Above the litter bin of a sweeping robot, a dust filter 340 × 210 mm lies on a foam seal, pressed down by a frame that a small motor shakes. Four posts carry that frame on rubber mounts; a fifth stands behind the filter as a stop. All stand on a 3 mm steel roof, their axes 18 mm outside the filter's edge, and the foam reaches 4 mm beyond that edge. The frame's underside is 75 mm above the roof. Each mount is 20 mm high with an M6 stud 8 mm long. Shaking is taken as 50 N sideways at a post's top. That makes 400 posts a year, in dusty air.

Height follows from the stack: 75 mm less the 20 mm mount leaves 55 mm. At 19 mm across, the post stands 8.5 mm from the filter, room enough to lift the filter out past it.

A weld bead round the foot would crowd the foam, which ends only 4.5 mm away. I therefore turn a 12 mm spigot, 6 mm long, that drops through a hole in the roof and is welded from below. The spigot is the weakest section, and 50 N × 55 mm gives it 16 MPa.

The post is S235 bar, like the roof it is welded to. Its top is tapped M6, 11 mm deep, for the mount's 8 mm stud. The stop post is the same part with its thread unused, which saves a second drawing.

The model, in build123d:

```python
"""Filter post."""

from build123d import *

T3 = 3.04
FILTER_Z = 808 + T3
FILTER_SIZE = (340, 210, 70)
FILTER_SEAL = 5
SHAKER_Z = FILTER_Z + FILTER_SEAL + FILTER_SIZE[2]
FILTER_POST_D = 19
POST_SPIGOT = (12, 6)
BUFFER_H = 20


def outline(corners, grow=0):
    """A sketch through corners (u, v) or (u, v, radius), grown all round."""
    with BuildSketch() as sketch:
        Polygon(*[c[:2] for c in corners], align=None)
        for u, v, radius in (c for c in corners if len(c) > 2):
            fillet(sketch.vertices().sort_by_distance((u, v, 0))[0], radius)
        if grow:
            offset(amount=grow)
    return sketch.sketch


def turned(profile, mode=Mode.ADD):
    """Revolves a half section (radius, z) about z."""
    revolve(Plane.XZ * outline(profile), Axis.Z, mode=mode)


def ring(profile):
    with BuildPart() as part:
        turned(profile)
    return part.part


top, r, (d, length) = SHAKER_Z - BUFFER_H - FILTER_Z, FILTER_POST_D / 2, POST_SPIGOT

result = ring([(0, -length), (d / 2 - 0.5, -length), (d / 2, 0.5 - length), (d / 2, 0), (r, 0), (r, top - 0.5), (r - 0.5, top), (3, top), (3, top - 11),
             (2.5, top - 11), (2.5, top - 16), (0, top - 17)])
```
